Design the lid of the rear electrical box on a mower. The operator stands behind it. Datum: the box's lower front edge, at its middle.

The box is 602 wide. Its fixed top strip ends 27 back, with its upper face at 183. Its rear lip's outer face is 156 back, with an M6 thread 20 up. Each end has a handle, 16 in diameter at its foot, at 49 back and 152 up. M4 screw heads, 8 in diameter and 3 high, also stand on each end; the one nearest the lid is at 132.25 back and 119.25 up.

Two friction hinges of 2 N m each have their pins 27.5 back and 189.5 up, 185 each side. Their M5 screws sit 15 behind the pin, 30 apart. The lid should stay where it is left.

It carries an emergency stop and a key switch, both for 22 mm holes, a voltmeter with a 26.5 × 45.5 cut-out, and an aerial with an M6 foot. Rain must run off. We need 600 a year.

I fold the lid from 2 mm DC01 as a top, a 45 degree slope and a rear wall, so it opens the box from above and behind at once. The slope faces the operator and holds the key switch, voltmeter and aerial. The stop button is the only control on the flat top, where a palm finds it.

The top starts at 28, 1 mm behind the fixed strip, and the rear wall passes 1 mm outside the box's lip. Left open, that 1 mm slot at the strip would let rain drip onto the electrics. So a self-adhesive EPDM strip 20 × 2 with a bead, just under 598 long to lie between the box's ends, is stuck under the top's front edge. It reaches 10 forward, presses its bead up against the fixed strip and lets the water out over the ends. Side skirts overlap the ends and shed rain. They are 12 deep, which leaves 11 above the handles. On the slope they clear the nearest screw heads by 1.3; skirts 13 deep would clear them by only 0.3, which is too little for folded sheet. Their corners are mitred, so they fold without overlapping.

With its switches the lid weighs about 3 kg, with its centre some 120 mm from the pins. That asks at most 3.5 N m, and the hinges hold 4, so it stays open anywhere.

A tab 120 wide runs 18 below the rear wall for the fingers. The hinge screws go into self-clinching nuts.

The model, in OpenSCAD:

```openscad
// Lid.

$fn = 96;
eps = 0.01;

SIDES = [-1, 1];
BOX_T = 2;
BOX_H = 183;
BOX_L = 159;
BOX_SLOPE = 66;
LID_FRONT = 28;  // a sealing strip stuck under this edge shuts the slot at the box's fixed strip
LID_HALF = 305;
LID_SKIRT = 12;  // on the slope it passes the screw heads on the box's ends
LID_SCREW_Z = 20;
LID_TAB = [120, 18];  // fingers hook behind it
HINGE_X = 27.5;
HINGE_Y = 185;
HINGE_SCREWS = [[15, -15], [15, 15]];
CLINCH_HOLE = 6.4;
STOP_X = 62;
// on the lid's slope
KEY_Y = -229;
METER_Y = -150;
AERIAL_Y = -85;
METER_CUT = [26.5, 45.5];

t = BOX_T;
half = LID_HALF - 2 * t;
corner = 2 * t * tan(22.5);  // what a 45 degree bend takes off each leg
back = BOX_L - BOX_SLOPE - corner;
slope_l = BOX_SLOPE * sqrt(2) - 2 * corner;
rear_l = BOX_H - BOX_SLOPE - corner - t;
skirt = LID_SKIRT - 2 * t;
mitre = skirt * tan(22.5);
tab_r = 12;

// axes of the two long bends, in x and z
upper = [back, BOX_H - 2 * t];
lower = [BOX_L - 2 * t, BOX_H - BOX_SLOPE - corner];

function arc(c, r, from, to) =
    let (n = round(abs(to - from) * $fn / 360))
    [for (i = [0:n]) let (a = from + (to - from) * i / n) c + r * [cos(a), sin(a)]];

// Frames of the three legs: x runs down the leg, the sheet lies at z = t to 2 * t.
module top() translate([0, 0, upper[1]]) children();
module slope() translate([upper[0], 0, upper[1]]) rotate([0, 45, 0]) children();
module rear() translate([lower[0], 0, lower[1]]) rotate([0, 90, 0]) children();

module cut() translate([0, 0, t - eps]) linear_extrude(t + 2 * eps) children();

// The bent sheet, without its skirts.
module sheet()
    rotate([90, 0, 0])
        linear_extrude(2 * half, center = true)
            polygon(concat(
                [[LID_FRONT, BOX_H]],
                arc(upper, 2 * t, 90, 45),
                arc(lower, 2 * t, 45, 0),
                [[BOX_L, t], [BOX_L - t, t]],
                arc(lower, t, 0, 45),
                arc(upper, t, 45, 90),
                [[LID_FRONT, BOX_H - t]]
            ));

module tab()
    translate([BOX_L - t, 0, 0])
        rotate([90, 0, 90])
            linear_extrude(t)
                hull() {
                    for (s = SIDES)
                        translate([s * (LID_TAB[0] / 2 - tab_r), t - LID_TAB[1] + tab_r])
                            circle(tab_r);
                    translate([-LID_TAB[0] / 2, 0])
                        square([LID_TAB[0], t + 1]);
                }

// Skirts on both ends of a leg, from x = a to b, their free corners cut back by first and last.
module skirts(a, b, first, last)
    intersection() {
        translate([a - 1, 0, 0])
            rotate([90, 0, 90])
                linear_extrude(b - a + 2)
                    for (m = [0, 1])
                        mirror([m, 0])
                            polygon(concat(
                                [[half - eps, 2 * t]],
                                arc([half, 0], 2 * t, 90, 0),
                                [[half + 2 * t, -skirt - 1], [half + t, -skirt - 1]],
                                arc([half, 0], t, 0, 90),
                                [[half - eps, t]]
                            ));
        rotate([90, 0, 0])
            linear_extrude(2 * LID_HALF + 2, center = true)
                polygon([
                    [a, 2 * t + 1], [a, 0], [a + first, -skirt],
                    [b - last, -skirt], [b, 0], [b, 2 * t + 1]
                ]);
    }

difference() {
    union() {
        sheet();
        tab();
        top() skirts(LID_FRONT, back - 1, 0, mitre);
        slope() skirts(1, slope_l - 1, mitre, mitre);
        rear() skirts(1, rear_l, mitre, 0);
    }

    top() cut() {
        translate([STOP_X, 0]) circle(d = 22.3);
        for (s = SIDES, p = HINGE_SCREWS)
            translate([HINGE_X + p[0], s * HINGE_Y + p[1]]) circle(d = CLINCH_HOLE);
    }

    slope() cut() {
        translate([slope_l / 2, KEY_Y]) circle(d = 22.3);
        translate([slope_l / 2, AERIAL_Y]) circle(d = 6.5);
        translate([slope_l / 2, METER_Y]) square(METER_CUT, center = true);
    }

    rear() cut()
        translate([rear_l + t - LID_SCREW_Z, 0]) circle(d = 7);
}
```
